One side of a robot's tilting wrist turns on a hollow trunnion, which also houses a small drive shaft; 300 are needed a year. Measured outward from the wrist's centre along the tilt axis, it mounts on the wrist body's face at 42 mm, the floor of a 70 mm recess, with a 48 mm pilot bore inward and six M4 threads on 58 mm (first at 30°), runs in a 40 × 52 × 7 mm bearing at 60 to 67 and a 45 mm lip seal at 54 to 58, both in a cap that begins at 53.5, and holds the drive shaft's 17 × 30 × 7 bearing at 34 to 41, its 15 × 26 × 7 seal at 46 to 53 and its 15 × 28 × 7 bearing at 62 to 69. The outer bearing carries up to 2 kN while the wrist swings ±125° at 300°/s, and gear grease inside must not escape past the pilot into dusty, oily surroundings.

Everything here turns on one axis, so the trunnion is turned from C45 bar in two chuckings. Its bearing seats and the seal's track are then ground. Steel gives the lip a harder surface than aluminium would. But C45 bar has only about 200 HB, and dust under the lip would wear a groove in it, so the track must be induction-hardened to at least 55 HRC before it is ground.

Strength is no issue: 2 kN at 15.5 mm from the flange's outer face puts about 4 MPa into the 45 mm neck. Bearings and seals set the sizes.

A 68 mm flange, 6 mm thick, takes the six screws. The pilot carries an O-ring groove, which keeps the grease in. Outside the flange follow the 45 mm seal track and a 40.02 mm journal, a light press in the bearing. The track ends in a cone that leads it into the lip.

Inside, the seats open from both ends, with a 24 mm bore between them. The outer bearing's seat is 0.1 mm deeper than the bearing, so the two bearings are not forced against each other.

CAD program (build123d, mm):

```python
"""Trunnion."""

import math
from typing import NamedTuple
from build123d import *

CUT = Mode.SUBTRACT
COARSE = {3: 0.5, 4: 0.7, 5: 0.8, 6: 1, 8: 1.25, 10: 1.5, 12: 1.75, 16: 2}
CLEAR = {3: 3.4, 4: 4.5, 5: 5.5, 6: 6.6, 8: 9, 10: 11, 12: 13.5}
DRILL_POINT = 140
LEAD = 0.5  # lead-in chamfer of seats and spigots
PLAY = 0.04  # taken off a spigot's diameter
TIGHT = {15: 0.01, 17: 0.01, 40: 0.02, 80: 0.025}  # mean interference of a bearing's inner ring, by its bore: k5 to m5; outer rings slide in H7
WAYS = {"+X": (1, 0, 0), "-X": (-1, 0, 0), "+Y": (0, 1, 0), "-Y": (0, -1, 0), "+Z": (0, 0, 1), "-Z": (0, 0, -1)}


def facing(way, x=0, y=0, z=0):
    """A plane through (x, y, z) that looks along way; its own x is X, or Y where it looks along X."""
    return Plane((x, y, z), x_dir=(0, 1, 0) if way[1] == "X" else (1, 0, 0), z_dir=WAYS[way])


def polar(radius, angle):
    return radius * math.cos(math.radians(angle)), radius * math.sin(math.radians(angle))


def ring(circle, count, start=0):
    return [polar(circle / 2, start + 360 * k / count) for k in range(count)]


def rounded(corners):
    """The corner circles of a polygon of (u, v) or (u, v, radius); a hollow corner gets a negative radius."""
    if sum(a[0] * b[1] - a[1] * b[0] for a, b in zip(corners, corners[1:] + corners[:1])) < 0:
        corners = corners[::-1]
    circles = []
    for before, here, after in zip(corners[-1:] + corners, corners, corners[1:] + corners[:1]):
        a, b = ((Vector(*p[:2]) - Vector(*here[:2])).normalized() for p in (before, after))
        radius, sine = here[2] if len(here) > 2 else 0, b.cross(a).Z
        centre = Vector(*here[:2]) + (a + b) * (radius / abs(sine) if radius else 0)
        circles.append((centre.X, centre.Y, math.copysign(radius, sine)))
    return circles


def tangents(circles):
    """A string laid anticlockwise round the circles: where it meets, passes and leaves each one, and the radius."""
    pairs = zip(circles, circles[1:] + circles[:1])
    normals = [math.atan2(b[1] - a[1], b[0] - a[0]) - math.acos((a[2] - b[2]) / math.dist(a[:2], b[:2])) for a, b in pairs]
    arcs = []
    for (u, v, r), start, end in zip(circles, normals[-1:] + normals, normals):
        sweep = (end - start) % math.tau if r > 0 else -((start - end) % math.tau)
        arcs.append((*((u + r * math.cos(t), v + r * math.sin(t)) for t in (start, start + sweep / 2, end)), r))
    return arcs


def outline(circles, plane=Plane.XY):
    """The face inside a string round the circles."""
    arcs, edges = tangents(circles), []
    for (start, middle, end, radius), following in zip(arcs, arcs[1:] + arcs[:1]):
        edges += [Edge.make_three_point_arc(start, middle, end)] if radius else []
        edges.append(Edge.make_line(end, following[0]))
    return plane * Face(Wire(edges))


def turn(plane, corners, mode=Mode.ADD):
    """Revolves a profile of (radius, height) or (radius, height, fillet) about the plane's normal."""
    revolve(plane * outline(rounded(corners), Plane.XZ), Axis(plane.origin, plane.z_dir), mode=mode)


def post(plane, d, low, high, mode=Mode.ADD):
    add(Solid.make_cylinder(d / 2, high - low, plane.offset(low)), mode=mode)


def seat(plane, d, depth):
    """Bores a seat with its lead-in."""
    turn(plane, [(0, 0), (d / 2 + LEAD, 0), (d / 2, -LEAD), (d / 2, -depth), (0, -depth)], CUT)


class Holes(NamedTuple):
    """Like holes in one face. kind: "clear" (through), "blind", "tap" (blind), "nut" (tapped through), "ream" (blind) or "fit" (reamed through)."""

    face: Plane
    spots: list
    d: float
    depth: float
    kind: str = "clear"
    sunk: tuple = (0, 0)  # counterbore: diameter, depth
    fine: float = 0

    @property
    def pitch(self):
        return self.fine or COARSE[self.d]

    @property
    def drill(self):
        if self.kind in ("ream", "fit"):
            return self.d - (0.2 if self.d <= 13 else 0.5)
        return self.d if self.kind in ("clear", "blind") else round(self.d - self.pitch + 0.01, 1)

    @property
    def through(self):
        return self.kind in ("clear", "nut", "fit")

    @property
    def drilled(self):
        """Depth of the drill's full diameter."""
        return self.depth + (3 * self.pitch if self.kind == "tap" else 2 if self.kind == "ream" else 0)

    def places(self, lift=0):
        return [self.face.location * Pos(u, v, lift - self.sunk[1]) for u, v in self.spots]

    def threads(self):
        ends = [(a.position, b.position) for a, b in zip(self.places(), self.places(self.sunk[1] - self.depth))]
        return [{"male": False, "d": self.d, "pitch": self.pitch, "from": tuple(a), "to": tuple(b)} for a, b in ends]


def drill(*patterns, above=0, point=DRILL_POINT):
    """Cuts the holes of the patterns; above clears what stands over their faces."""
    for holes in patterns:
        r, (wide, deep), core = holes.d / 2, holes.sunk, holes.drill / 2
        corners = [(0, above), (wide / 2, above), (wide / 2, -deep), (r, -deep)] if wide else [(0, above), (r, above)]
        corners.append((r, -holes.depth))
        corners += [(core, -holes.depth), (core, -holes.drilled)] if holes.drilled > holes.depth else []
        corners.append((0, -holes.drilled - (0 if holes.through or holes.drill > 25 else core / math.tan(math.radians(point / 2)))))
        cutter = Solid.revolve(outline(rounded(corners), Plane.XZ), 360, Axis.Z)
        add([cutter.moved(holes.face.location * Pos(u, v)) for u, v in holes.spots], mode=CUT)


TRUNNION_Y, TRUNNION_FLANGE, TRUNNION_PILOT = -42, (68, 6), 48
TRUNNION_BORE, TRUNNION_GROOVE = 24, (45, 36.5, 2.7)  # the groove of its O-ring: diameter, start, width
SIDE_BEARING, SIDE_BEARING_Y = (40, 52, 7), -60
SIDE_SEAL = (45, 52, 4)
MITRE_BEARING, MITRE_BEARING_Y = (17, 30, 7), -34
SHAFT_BEARING, SHAFT_BEARING_Y, SHAFT_FLOAT = (15, 28, 7), -62, 0.1
SHAFT_SEAL = (15, 26, 7)
SHAFT_SEAL_Y = -53
TRUNNION_TAPS = Holes(facing("-Y", y=TRUNNION_Y), ring(58, 6, 30), 4, 10, "tap")
TRUNNION_HOLES = Holes(Plane.XY.offset(TRUNNION_FLANGE[1] - TRUNNION_Y), TRUNNION_TAPS.spots, CLEAR[4], TRUNNION_FLANGE[1])
CIRCLIP_Z = SHAFT_BEARING[2] - SHAFT_BEARING_Y

(wide, thick), (groove, start, width) = TRUNNION_FLANGE, TRUNNION_GROOVE
low, face, shoulder, top = -MITRE_BEARING_Y, -TRUNNION_Y, -SIDE_BEARING_Y, CIRCLIP_Z
pilot, track, journal = (TRUNNION_PILOT - PLAY) / 2, SIDE_SEAL[0] / 2, (SIDE_BEARING[0] + TIGHT[SIDE_BEARING[0]]) / 2
with BuildPart() as trunnion:
    turn(Plane.XY, [(0, low), (pilot - LEAD, low), (pilot, low + LEAD), (pilot, face), (wide / 2, face), (wide / 2, face + thick), (track, face + thick), (track, shoulder - 1.5), (track - 0.8, shoulder), (journal, shoulder), (journal, top - LEAD), (journal - LEAD, top), (0, top)])
    turn(Plane.XY.offset(start), [(groove / 2, 0), (groove, 0), (groove, width), (groove / 2, width)], CUT)
    post(Plane.XY, TRUNNION_BORE, low, top, CUT)
    seat(facing("-Z", z=low), *MITRE_BEARING[1:])
    seat(facing("-Z", z=low + MITRE_BEARING[2]), SHAFT_SEAL[1], -SHAFT_SEAL_Y - low - MITRE_BEARING[2])
    seat(facing("+Z", z=top), SHAFT_BEARING[1], SHAFT_BEARING[2] + SHAFT_FLOAT)
    drill(TRUNNION_HOLES)

result = trunnion.part
```
